A scrubbing deck hangs from its carrier on two crossed pins, so that it can follow an uneven floor. Your part joins the pins. Take the deck's flat top as zero height. The lower pin runs across the machine at 16, and the upper one along it at 32. The carrier's flat underside is at 48.

Both pins are stainless, 11.88 mm across. Each is held in a pair of lugs whose inner faces are 70.4 apart. The deck must tilt 5 degrees each way about each pin and then stop, without any added stop. The deck's actuator can send 2,500 N through the part if the deck meets an obstacle. The place is wet and nobody will grease it. We build 200 a year.

The part is a bearing for two pins and also the stop for both tilts. Brass C360 runs on stainless pins without bushes or grease and does not rust. It is sawn from 70 mm square bar, so only the length is cut, and the two 12 mm holes are reamed.

The 70 mm width leaves 0.2 mm to each lug. The height is 42, which leaves 3 mm to the flat above and below. The block's edge is 35 mm from the pin's middle and its face 13 below it. At 5 degrees the edge is 35 sin 5° + 13 cos 5° = 16 mm below the pin, and it lands on the flat. The upper pin works the same way.

The holes lie 8 mm above and below the block's middle, so 4 mm of metal remain where they cross. With 2,500 N in the middle, the pressure on a pin is 2,500 / (12 × 70), or 3 MPa.

An obstacle under a brush's end is far worse. It lies 375 mm to the side, and turns the deck against its stop with 2,500 × 375, or 940,000 N mm. The landed edge is only 34 mm to the side of the upper pin, so the edge bears 28 kN and that pin 25 kN, or 12.5 kN in each lug. The lower pin passes the same moment on, with about as much in each of its lugs.

The part as drawn doesn't stand that. A 12 mm pin is too slender to spread the load over 70 mm. It presses mainly on the last 12 mm at each end of its hole, and hardest at the mouth, with about 2 × 12,500 / (12 × 12) = 170 MPa. Soft C360 yields at about 125 MPa, so the holes widen there. The pins bend too. The load in an 8 mm lug lies about 8.2 mm from the load in the hole, and the pin's section modulus is 165 mm³, which makes 12,500 × 8.2 / 165 = 620 MPa. Even cold-drawn stainless yields at about 350. The edge yields as well: 28 kN on its 70 mm flatten it by about 0.3 mm, and from then on the deck tilts half a degree further.

So the actuator's push must be limited. It presses through a spring, and scrubbing takes up to 340 N. A switch on that spring must end the lowering at 400 N, and the pins must be turned from cold-drawn bar. With the deck's own 52 kg, the obstacle then bears 910 N, and the edge 910 × 375 / 34, or 10 kN. Each lug of the upper pin carries 4.8 kN, which makes 67 MPa in the hole and 240 MPa in the pin. The edge still flattens by 0.1 mm, which lets the deck tilt 0.2 degrees further, or 1 mm at the brush's end.

The part in FreeCAD (millimetres):

```python
"""Gimbal block. The origin is its middle, 24 above the deck's flat top; x points to the machine's right and y forward.

DECK_TOP, PITCH_Z, ROLL_Z and CARRIER_Z are heights above the floor.
"""

import FreeCAD as App
import Part
from FreeCAD import Vector

DECK_TOP = 161
GIMBAL = 70
GIMBAL_H = 42
GIMBAL_GAP = 3
LUG_H = 16
PITCH_Z, CARRIER_Z = DECK_TOP + LUG_H, DECK_TOP + GIMBAL_H + 2 * GIMBAL_GAP
ROLL_Z = CARRIER_Z - LUG_H
PIN_D = 12
RIGHT = Vector(1, 0, 0)
AHEAD = Vector(0, 1, 0)

offset_z = (ROLL_Z - PITCH_Z) / 2
cross = Part.makeBox(GIMBAL, GIMBAL, GIMBAL_H, Vector(-GIMBAL / 2, -GIMBAL / 2, -GIMBAL_H / 2))
cross = cross.cut(Part.makeCylinder(PIN_D / 2, GIMBAL, Vector(-GIMBAL / 2, 0, -offset_z), RIGHT))
cross = cross.cut(Part.makeCylinder(PIN_D / 2, GIMBAL, Vector(0, -GIMBAL / 2, offset_z), AHEAD))

result = cross
Part.show(result)
```
